Datum: keel above the tether; x aft, z up, mm.
- Job: fill a float's upper half round an open equipment bay, carry the deck and add buoyancy at little weight.
- Below: flat filler top at z 126.5. The hull's bottom rises above that near bow and stern.
- Above: deck skin's inside at z 266.5, inner edge radius 20.5. Deck outline x -1190 to 1330; half width 180 at the bow, 260 from x -700 to 930, 200 at the stern.
- Bay wall's outside, at the deck: x -805.5 to 885.5, half width 133.5, widening to 184.5 amidships. Its 3° of draft brings it 7.5 further in at z 126.5.
- Fin on the centreline: x 860 to 1235, 10 thick, 4.5 of adhesive round its foot. Its front edge slopes aft as it rises: x 930 at z 126.5, x 1105 at z 266.5.
- Bow fitting: forward of x -1061, ±45 wide, up to z 218.
- Deck inserts, flange 26, reaching z 252: x -1010, -730, -450, 465, 745, 1025 at y ±171; x -350, 8, 366 at y ±217.
- One hole must not flood everything.
- 30 a year.

The deck needs support all round the bay, and the weight must stay low. I rout the core from a block of rigid closed-cell polyurethane foam, half from each side, so no mould is needed.

Its sides stand upright, 14 mm inside the deck's outline, and the top edge is rounded to 21 mm to clear the deck's inner corner. Towards bow and stern the underside follows the rising hull.

Thirteen chambers go right through. The aft ones beside the bay run from 156 to 222 mm off the centreline, which leaves about 22 mm of foam towards the bay and 24 mm outside. The ribs between them are bulkheads. The chambers' corners have an 11 mm radius for the cutter.

Inserts that don't fall in a chamber get a pocket 30 mm wide and 16 mm deep, 1.5 mm deeper than they reach. The fin's slot leaves 4.5 mm a side for adhesive, and a pocket at the bow clears the fitting there.

The part in build123d (millimetres):

```python
"""Upper foam core. Rigid closed-cell foam round the bay; it carries the deck."""

import functools
import math
from bisect import bisect
from typing import NamedTuple
from build123d import *

DOWN = (0, 0, -1)
COARSE = {3: 0.5, 4: 0.7, 5: 0.8, 6: 1, 8: 1.25, 10: 1.5, 12: 1.75, 16: 2, 20: 2.5}


class Holes(NamedTuple):
    """Like holes: their mouths, the way in, diameter and depth. kind: drill, ream or tap."""

    at: list
    way: tuple
    d: float
    depth: float
    kind: str = "drill"
    blind: bool = False
    fine: float = 0  # pitch of a fine thread
    lead: float = 0

    @property
    def pitch(self):
        return self.fine or COARSE[self.d]

    @property
    def pilot(self):
        return round(self.d - self.pitch + 0.01, 1) if self.kind == "tap" else self.d - 0.25 * (self.kind == "ream")

    @property
    def pilot_depth(self):
        return self.depth + (2.5 * self.pitch if self.blind and self.kind == "tap" else 0)


def grid(xs, ys):
    return [(x, y) for x in xs for y in ys]


def on(z, spots):
    return [(x, y, z) for x, y in spots]


BOW, STERN, HALF_BEAM, DECK_Z = -1190, 1330, 260, 270
PLAN = [(BOW, 180, 130), (-700, HALF_BEAM, 3000), (930, HALF_BEAM, 1700), (STERN, 200, 125)]  # x, half width, corner radius
KEEL = [(-1230, 235, 0.22), (-1140, 172, 0.32), (-1040, 112, 0.45), (-900, 54, 0.56), (-700, 16, 0.63), (-450, 1, 0.65), (-200, 0, 0.65), (200, 0, 0.65),
        (450, 4, 0.66), (700, 11, 0.72), (900, 28, 0.79), (1100, 68, 0.78), (1250, 126, 0.56), (1370, 192, 0.26)]  # x, height of the keel, slope of the V
KEEL_ROUND = 70
CHINE_R = 24
HULL_WALL, DECK_WALL = 4, 3.5
BOND = 3  # adhesive on the shells' free faces and round what passes through them; it takes up the spread of the formed walls
FLOOR_Z = 130
BAY = [(-802, 130, 40), (-415, 130, 60), (-355, 181, 60), (355, 181, 60), (415, 130, 60), (882, 130, 40)]  # one trough: x, half width, corner radius
FOAM_Z, FOAM_TOP = FLOOR_Z - DECK_WALL, DECK_Z - DECK_WALL  # this core meets the filler below it under the bay floor
FOAM_INSET = 14
FOAM_EDGE_R = 21
FOAM_CORNER = 11
INSERT_POCKET, BOW_POCKET, BOW_POCKET_Z = (30, 16), (BOW - 20, -1054, -49, 49, FOAM_CORNER), 223  # room in the foam
UPPER_CHAMBERS = [(-985, -850, 0, 175), (-820, -660, 156, 200), (-630, -430, 156, 220), (445, 660, 156, 222), (690, 880, 156, 222), (910, 1070, 35, 202), (1100, 1260, 35, 160)]
FIN_T = 10
FIN_EDGE_R = 4
FIN_SLOT = (860, 1235)
FIN_COLLAR = (4.5, 25)
INSERT_FLANGE = 26
PANEL_X = (-730, 745)
PANEL_SCREWS = grid((-280, 0, 280), (-171, 171))
HATCH_SCREWS = grid((-350, 8, 366), (-217, 217))


def outline(points):
    """A face through these corners; a third number rounds the corner."""
    runs = []
    for k, (x, y, *r) in enumerate(points):
        corner = Vector(x, y)
        a, b = ((Vector(*points[j % len(points)][:2]) - corner).normalized() for j in (k - 1, k + 1))
        if not r or not r[0]:
            runs.append([corner])
            continue
        half = math.radians(a.get_angle(b)) / 2
        reach, crown = r[0] / math.tan(half), r[0] / math.sin(half) - r[0]
        runs.append([corner + a * reach, corner + (a + b).normalized() * crown, corner + b * reach])
    edges = [Edge.make_three_point_arc(*run) for run in runs if len(run) == 3]
    edges += [Edge.make_line(a[-1], b[0]) for a, b in zip(runs, runs[1:] + runs[:1]) if (a[-1] - b[0]).length > 1e-6]
    face = Face(Wire(edges))
    return face if face.normal_at().Z > 0 else -face


def rect(x0, x1, y0, y1, r=0):
    return outline([(x0, y0, r), (x1, y0, r), (x1, y1, r), (x0, y1, r)])


def raise_(sketch, lo, hi, plane=Plane.XY, mode=Mode.ADD):
    """Extrudes a sketch, or several, from lo to hi along the plane's normal."""
    faces = sketch if isinstance(sketch, list) else [sketch]
    extrude([plane.offset(lo) * face for face in faces], hi - lo, dir=plane.z_dir, mode=mode)


def sink(sketch, lo, hi, plane=Plane.XY):
    raise_(sketch, lo, hi, plane, Mode.SUBTRACT)


def drill(*tables):
    for holes in tables:
        r, depth = holes.d / 2, holes.depth
        profile = [(r + holes.lead, 0), (r, holes.lead)] if holes.lead else [(r, 0)]
        profile += [(r, depth)]
        if holes.pilot_depth > depth:
            profile += [(holes.pilot / 2, depth), (holes.pilot / 2, holes.pilot_depth)]
        tip = holes.pilot_depth + 0.3 * holes.pilot * holes.blind
        tool = Solid.revolve(Plane.XZ * outline([*profile, (0, tip), (0, 0)]), 360, Axis.Z)
        add([Plane(at, z_dir=holes.way) * tool for at in holes.at], mode=Mode.SUBTRACT)


def between(rows, x):
    """The values at x, on smooth curves through the rows."""
    k = min(max(bisect([row[0] for row in rows], x) - 1, 0), len(rows) - 2)
    h = rows[k + 1][0] - rows[k][0]
    t = (x - rows[k][0]) / h

    def rate(i, c):
        a, b = rows[max(i - 1, 0)], rows[min(i + 1, len(rows) - 1)]
        return h * (b[c] - a[c]) / (b[0] - a[0])

    return [(1 + 2 * t) * (1 - t) ** 2 * rows[k][c] + t * (1 - t) ** 2 * rate(k, c) + t * t * (3 - 2 * t) * rows[k + 1][c] + t * t * (t - 1) * rate(k + 1, c) for c in range(1, len(rows[0]))]


def bottom_z(x, y, inset=0):
    def z(x, y):
        keel, slope = between(KEEL, x)
        return keel + slope * (math.hypot(y, KEEL_ROUND) - KEEL_ROUND)

    return z(x, y) + inset * math.hypot(1, z(x + 0.5, y) - z(x - 0.5, y), z(x, y + 0.5) - z(x, y - 0.5))


def mirrored(side, grow):
    """An outline from the corners of its starboard side, grown outward."""
    face = outline([(x, -y, r) for x, y, r in side] + side[::-1])
    return Face(face.outer_wire().offset_2d(grow))


def plan(inset):
    """The deck's outline at the hull's rim, drawn in by inset."""
    return mirrored(PLAN, -inset)


@functools.cache
def above_bottom(inset):
    """What lies above the lofted V bottom."""
    ys = [-280, -220, -160, -110, -70, -35, 0, 35, 70, 110, 160, 220, 280]
    stations = [KEEL[0][0] + k * (KEEL[-1][0] - KEEL[0][0]) / 20 for k in range(21)]
    sections = []
    for x in stations:
        v = [(x, y, bottom_z(x, y, inset)) for y in ys]
        sections.append(Wire([Edge.make_spline(v, parameters=ys), *Wire.make_polygon([v[-1], (x, ys[-1], 420), (x, ys[0], 420), v[0]], close=False).edges()]))
    return Solid.make_loft(sections)


DECK_INSERTS = [(a + x, y) for a in PANEL_X for x, y in PANEL_SCREWS] + HATCH_SCREWS


def fin_slot(gap=BOND):
    return rect(FIN_SLOT[0] - gap, FIN_SLOT[1] + gap, -FIN_T / 2 - gap, FIN_T / 2 + gap, FIN_EDGE_R + gap)


@functools.cache
def foam_body():
    """This core and the filler below it in one, without their openings: the hull's V bottom and chine under upright sides."""
    with BuildPart() as body:
        add(above_bottom(HULL_WALL))
        raise_(plan(FOAM_INSET), -20, FOAM_TOP, mode=Mode.INTERSECT)
        fillet(min(body.faces(), key=lambda f: f.bounding_box().min.Z).edges(), CHINE_R - HULL_WALL)
    return body.part


def bay_opening():
    return mirrored(BAY, DECK_WALL)


def chambers(rows):
    whole = [rect(x0, x1, -y1, y1, FOAM_CORNER) for x0, x1, y0, y1 in rows if not y0]
    return whole + [rect(x0, x1, s * y0, s * y1, FOAM_CORNER) for x0, x1, y0, y1 in rows if y0 for s in (-1, 1)]


def insert_pockets(spots, top, rows):
    """Room for the inserts that don't lie in a chamber."""
    r = INSERT_FLANGE / 2
    solid = [(x, y) for x, y in spots if not any(x0 + r < x < x1 - r and y0 + r < abs(y) < y1 - r for x0, x1, y0, y1 in rows)]
    return Holes(on(top, solid), DOWN, *INSERT_POCKET, blind=True)


UPPER_POCKETS = insert_pockets(DECK_INSERTS, FOAM_TOP, UPPER_CHAMBERS)

with BuildPart() as core:
    add(foam_body())
    split(bisect_by=Plane.XY.offset(FOAM_Z), keep=Keep.TOP)
    sink(bay_opening(), FOAM_Z, FOAM_TOP)
    fillet(core.faces().sort_by(Axis.Z)[-1].edges(), FOAM_EDGE_R)
    sink([fin_slot(FIN_COLLAR[0]), *chambers(UPPER_CHAMBERS)], FOAM_Z, FOAM_TOP)
    sink(rect(*BOW_POCKET), FOAM_Z, BOW_POCKET_Z)
    drill(UPPER_POCKETS)

result = core.part
```
